- Upright tube of a washbasin frame; carries one front corner of the basin.
- Datum: its lower end. Its upper end is at 732 mm.
- Each end takes a soldered plug with an M16 × 1.5 female thread. The plugs are turned to suit the tube's bore and bear on its end faces.
- A corner fitting with a 36.4 mm bore slides over it, centred at 588.5 mm. A screw point in that fitting, 4 mm across and 3 mm long, locks it from one side at that height.
- Loads: 1.5 kN down the axis; 250 N down from the corner fitting through the screw point.
- Wet bathroom; must look like polished brass.
- 4,000 a year, at low cost.

The load is small for a tube, so cost and the locking point decide. I take stock 304 stainless tube, 36 × 1.5 mm, which slides in the 36.4 mm bore with 0.4 mm of play. It is plated to look like brass; solid brass tube would cost more.

At 1.5 kN the 163 mm² section sees 9 MPa. The locking point presses harder: 250/(4 × 1.5) = 42 MPa on the edge of its hole, still far below yield.

The tube is sawn square to 732 mm, because the plugs bear on its ends. One 4.2 mm hole is drilled through one wall only, 588.5 mm up. The point is longer than the wall is thick, so it passes right through and the screw's shoulder can clamp on the outside. There are no threads in the tube; its 33 mm bore is far too wide for M16 × 1.5, so the plugs carry them.

The model, in CadQuery:

```python
"""Leg."""

import cadquery as cq

HEIGHT = 980
SEAT_DEPTH = 58
RAIL_Z = 738
BEAD_Z = 144
LEG_D = 36
TUBE_WALL = 1.5
LEVEL = 10
NUT_H = 8
DOG_HOLE = 4.2
FOOT_H = 18
PLUG_RIM = 1.5
BEAD_H = 4
PAD_T = 3
CAP_Z = HEIGHT - SEAT_DEPTH - PAD_T
NUT_Z = CAP_Z - FOOT_H - LEVEL - NUT_H
LEG_Z = BEAD_Z + BEAD_H + PLUG_RIM
LEG_L = NUT_Z - PLUG_RIM - LEG_Z


def make_tube(diameter, length):
    return (
        cq.Workplane("XY")
        .circle(diameter / 2)
        .circle(diameter / 2 - TUBE_WALL)
        .extrude(length)
    )


dog_hole = (
    cq.Workplane("XZ", origin=(0, LEG_D / 2, RAIL_Z - LEG_Z))
    .circle(DOG_HOLE / 2)
    .extrude(2 * TUBE_WALL)
)

leg = make_tube(LEG_D, LEG_L).cut(dog_hole)

result = leg
```
